This is the fixed main contact of a 600 A air switch, which must also close onto a 14 kA fault. Two moving blades, each 40 x 6 mm, straddle it.

Take the blades' pivot as datum. They end 276 mm above it and swing away from the contact to open. When open they stand 9.5 mm apart. At the hinge they are held 10 mm apart, and a spring clamps them on this contact with 130 N.

The contact stands on an 8 mm copper plate, whose near face is 52 mm behind the closed blades' centre line. Its 10.2 x 30.2 mm through mortise is centred 256 mm up, and its back lies on an insulator.

A separate arcing probe, 330 mm from the pivot, stays held for its first 35 mm of travel. The blades must part before that. Expect damp air and years without movement. Yearly need: 1800.

The order of parting sets the shape. The tongue stops at the blades' centre line, so only 20 mm of their width overlaps it. It is 40 mm high, with its lower edge 236 mm from the pivot. The blades are therefore clear when the probe has moved about 330 x 20 / 236 = 28 mm of its 35. A tongue right across the blades would hold them for some 56 mm, and the arc would burn the main contacts.

It is cut by laser from 10 mm copper, which keeps the blades parallel. The 40 x 10 mm section carries 600 / 400 = 1.5 A/mm².

The open blades are only 9.5 mm apart, so the nose is milled to 5 mm thick, with a 30° slope on each side to spread them.

A 30 mm tenon locates the tongue in the plate for silver brazing. It ends 0.5 mm short of the plate's back, so the plate still lies flat. Silver plating keeps the contact faces conductive.

The part in FreeCAD (millimetres):

```python
"""Jaw tongue. Reaches only halfway between the blades, so they leave it while the arcing probe is still held. It gets a film of contact grease.

y = 0 is the closed blades' centre line, with the plate toward +y; z = 0 is the tongue's mid-height, 256 mm above the blades' pivot."""

import FreeCAD as App
import Part
from FreeCAD import Vector
from math import radians, tan

POST_H = 165
PLATE_T = 8
TONGUE_T = 10
FRAME_Y = 260
TERMINAL_Y = FRAME_Y - POST_H
BLADE_Y = TERMINAL_Y - 60
BLADE_W = 40
TENON_W = 30
TENON_SHORT = 0.5

LINK_BACK = TERMINAL_Y - PLATE_T  # near face of the copper plate
JAW_LEAD, JAW_LEAD_ANGLE = 2.5, 30


def tongue(nose, radius):
    """About the blade's centre line, from its nose to a tenon toward +y."""
    root = LINK_BACK - BLADE_Y
    end = root + PLATE_T - TENON_SHORT
    blade = Part.makeBox(TONGUE_T, root - nose, BLADE_W, Vector(-TONGUE_T / 2, nose, -BLADE_W / 2))
    corners = [e for e in blade.Edges if abs(e.CenterOfMass.y - nose) < 0.001 and e.BoundBox.ZLength < 0.001]
    blade = blade.makeFillet(radius, corners)
    tenon = Part.makeBox(TONGUE_T, end - root, TENON_W, Vector(-TONGUE_T / 2, root, -TENON_W / 2))
    return blade.fuse(tenon).removeSplitter()


half = TONGUE_T / 2
piece = tongue(nose=0, radius=4)
for side in (-1, 1):  # lead-in
    points = [
        Vector(side * (half - JAW_LEAD), 0, -BLADE_W),
        Vector(side * half, 0, -BLADE_W),
        Vector(side * half, JAW_LEAD / tan(radians(JAW_LEAD_ANGLE)), -BLADE_W),
    ]
    profile = Part.Face(Part.makePolygon(points + points[:1]))
    piece = piece.cut(profile.extrude(Vector(0, 0, 2 * BLADE_W)))

result = piece
Part.show(result)
```
